Inside a small robot, this part holds one wheel motor and the tail of another, and leads their heat upward. Measured from the rear axle's line and the robot's middle plane, its own motor (22 mm, pilot 10, three M2.5 threads on 8.5 radius) lies 18.3 ahead and 15.5 up, its face 32.3 out; the other's 22 mm tail lies 22.8 ahead and 7.5 down, ending 31.7 out. On the axle turn a nut (20.8 over corners, 28.7 to 34.7 out), a 25 mm spring next to it, and a gear up to 44.1 out; the motor's 21.6 mm pinion starts 36.8 out. Hull posts end 17.5 below the axle, 30.6 out, with M3 threads 36.7 ahead and 9.5 behind and a 2.9 peg 0.5 behind; the floor between them lies 22 below the axle. A deck rests 8 above the axle at the front screw, and a heat sink's underside is 33.75 above. Teeth push with 143 N; loose leads run overhead. We need 500 a year.

The plate has to place a motor to a gear mesh and carry heat, so I mill it from 6061 aluminium, 7 mm thick. Both motors sit in 22.1 mm pockets 4.5 mm deep. The 2.5 mm left in front of its own motor takes the pilot and three countersunk screws, because the pinion turns only 2 mm from that face.

One screw points straight away from the axle. A screw pointing at it would break into the 13.3 mm radius relief that clears the clutch spring. The nut gets a bay of 11.5 mm radius.

The foot drops over the peg and takes both M3 screws; the front one also clamps the deck. The head rises to 32.25 mm above the axle, which leaves 1.5 mm for a soft thermal pad under the heat sink.

A hood 1.5 mm thick reaches out over the mesh, with a 1.2 mm web closing it behind. It clears the pinion by 0.9 mm, keeps grease in and leads out.

CAD program (build123d, mm):

```python
"""Right motor plate. The origin lies on the rear axle's line in the robot's middle plane; x points to the rear, y down and z outward."""

import math
from build123d import *

WHEEL_D, WHEELBASE = 125, 155
AXLE_Z, AXLE_Y = WHEEL_D / 2, WHEELBASE / 2
M3_HOLE = 3.4
M25_HOLE = 2.9
M25_SINK = 5.6
FOOT_Z = 45
PEG_HOLE = 3
LID_Z = 98
PLUG_H = 1.75
PLATE_PAD = (7, 22, 2)
FIT = 0.04
MODULE = 0.8
PINION_TEETH = 25
GEAR_TEETH = 35
MOTOR_D = 22
PILOT_D = 10
MOTOR_BOLT_R = 8.5
MOTOR_WALL = 2.5
MOTOR_PLAY = 0.1
LEAD_IN = 0.3
LOW_Z, HIGH_Z, WHEEL_MOTOR_X = 55, 78, 32.3
LOW_Y, HIGH_Y = (AXLE_Y - math.sqrt((MODULE * (PINION_TEETH + GEAR_TEETH) / 2) ** 2 - (z - AXLE_Z) ** 2) for z in (LOW_Z, HIGH_Z))
DECK_Z, ROOT_FILLET = 70.5, 1.6
CHEEK_X = (WHEEL_MOTOR_X - 4.5, WHEEL_MOTOR_X + MOTOR_WALL)
CHEEK_FRONT, CHEEK_HEAD_Y, CHEEK_TOE_Y, CHEEK_TOP, CHEEK_BELLY_R = 37.5, (45.8, 72.5), 90.5, LID_Z - PLUG_H - 0.75 * PLATE_PAD[2], 12.6
BAY_R, BAY_RELIEF_R, BAY_RELIEF = 11.5, 13.3, 1.5  # room for the clutch
CHEEK_BOLT_X, CHEEK_BOLT_Y, CHEEK_PEG_Y = 30.6, (40.8, 87), 78
HOOD_X, HOOD_Y, HOOD_Z, HOOD_T, HOOD_R, HOOD_WEB = 44.5, (46, 92.8), (78.2, 89.7), 1.5, 5.5, 1.2  # the hood over the mesh keeps the grease in and the leads out; of the two heights in HOOD_Z this plate takes the second
DOWN = (Align.CENTER, Align.CENTER, Align.MAX)


def polar(r, angle):
    return r * math.cos(math.radians(angle)), r * math.sin(math.radians(angle))


def turned(*profile):
    """A body of revolution about z through (diameter, z) points."""
    with BuildPart(mode=Mode.PRIVATE) as body:
        with BuildSketch(Plane.XZ):
            Polygon(*[(d / 2, z) for d, z in profile], align=None)
        revolve(axis=Axis.Z)
    return body.part


def motor_bolts(x, y):
    """The face screws of a motor at x, y; none of them points at the axle in the origin."""
    return [(x + a, y + b) for a, b in (polar(MOTOR_BOLT_R, math.degrees(math.atan2(y, x)) + 120 * k) for k in range(3))]


def from_rear_axle(y, z):
    return y - AXLE_Y, z - AXLE_Z


WHEEL_MOTORS = [from_rear_axle(LOW_Y, LOW_Z), from_rear_axle(HIGH_Y, HIGH_Z)]


def cheek_outline():
    (y0, y1), toe = CHEEK_HEAD_Y, AXLE_Z - BAY_R
    corners = [(CHEEK_FRONT, FOOT_Z), (CHEEK_TOE_Y, FOOT_Z), (CHEEK_TOE_Y, toe), (AXLE_Y, toe), (y1, AXLE_Z), (y1, CHEEK_TOP), (y0, CHEEK_TOP), (y0, DECK_Z), (CHEEK_FRONT, DECK_Z)]
    with BuildSketch(mode=Mode.PRIVATE) as side:
        Polygon(*[from_rear_axle(*at) for at in corners], align=None)
        Circle(BAY_R, mode=Mode.SUBTRACT)
        with Locations(WHEEL_MOTORS[0]):
            Circle(CHEEK_BELLY_R)
        belly = [v for v in side.vertices() if abs(v.Y + AXLE_Z - FOOT_Z) < 0.01 and abs(v.X - WHEEL_MOTORS[0][0]) < CHEEK_BELLY_R]
        fillet(belly + [side.vertices().sort_by_distance(from_rear_axle(y0, DECK_Z))[0]], ROOT_FILLET)
    return side.sketch


def hood_outline(own):
    """Its front wall and its roof."""
    (y0, y1), z = HOOD_Y, HOOD_Z[own]
    corners = [(y0, DECK_Z + 1), (y0 + HOOD_T, DECK_Z + 1), (y0 + HOOD_T, z), (y1, z), (y1, z + HOOD_T), (y0, z + HOOD_T)]
    with BuildSketch(mode=Mode.PRIVATE) as hood:
        Polygon(*[from_rear_axle(*at) for at in corners], align=None)
        fillet(hood.vertices().sort_by_distance(from_rear_axle(*corners[2]))[0], HOOD_R)
    return hood.sketch


def web_outline(own):
    """The cheek with the thin web behind it, which closes the hood toward the middle."""
    side, toe, top = cheek_outline(), AXLE_Z - BAY_R, HOOD_Z[own] + HOOD_T
    corners = [(AXLE_Y - BAY_RELIEF_R, toe), (CHEEK_TOE_Y, toe), (HOOD_Y[1], toe + HOOD_Y[1] - CHEEK_TOE_Y), (HOOD_Y[1], top), (AXLE_Y - BAY_RELIEF_R, top)]
    with BuildSketch(mode=Mode.PRIVATE) as web:
        add(side)
        Polygon(*[from_rear_axle(*at) for at in corners], align=None)
        fillet(web.vertices().sort_by_distance(from_rear_axle(CHEEK_HEAD_Y[1], top))[0], ROOT_FILLET)
    return web.sketch


def motor_plate(own):
    """As on the left side, for the lower (0) or the upper (1) motor; the origin is on the rear axle, and z the distance from the middle."""
    (x0, x1), side, web, hood, seat = CHEEK_X, cheek_outline(), web_outline(own), hood_outline(own), MOTOR_D + MOTOR_PLAY
    pocket = turned((0, x0), (seat + 2 * LEAD_IN, x0), (seat, x0 + LEAD_IN), (seat, WHEEL_MOTOR_X), (0, WHEEL_MOTOR_X))
    with BuildPart(mode=Mode.PRIVATE) as plate:
        extrude(Pos(0, 0, x0) * side, amount=x1 - HOOD_WEB - x0, dir=(0, 0, 1))
        extrude(Pos(0, 0, x1) * web, amount=HOOD_WEB, dir=(0, 0, -1))
        extrude(Pos(0, 0, x1) * hood, amount=HOOD_X - x1, dir=(0, 0, 1))
        add([Pos(*at) * pocket for at in WHEEL_MOTORS], mode=Mode.SUBTRACT)
        with Locations((0, 0, x1)):
            Cylinder(BAY_RELIEF_R, BAY_RELIEF, align=DOWN, mode=Mode.SUBTRACT)
        with Locations((*WHEEL_MOTORS[own], x1)):
            Cylinder((PILOT_D + FIT) / 2, MOTOR_WALL, align=DOWN, mode=Mode.SUBTRACT)
        with Locations(*[(*at, x1) for at in motor_bolts(*WHEEL_MOTORS[own])]):
            CounterSinkHole(M25_HOLE / 2, M25_SINK / 2, MOTOR_WALL, 90)
        for y, d in ((CHEEK_BOLT_Y[0], M3_HOLE), (CHEEK_BOLT_Y[1], M3_HOLE), (CHEEK_PEG_Y, PEG_HOLE)):
            with Locations(Plane((y - AXLE_Y, 0, CHEEK_BOLT_X), z_dir=(0, 1, 0))):
                Hole(d / 2)
    return plate.part


result = mirror(motor_plate(1), about=Plane.XZ)
```
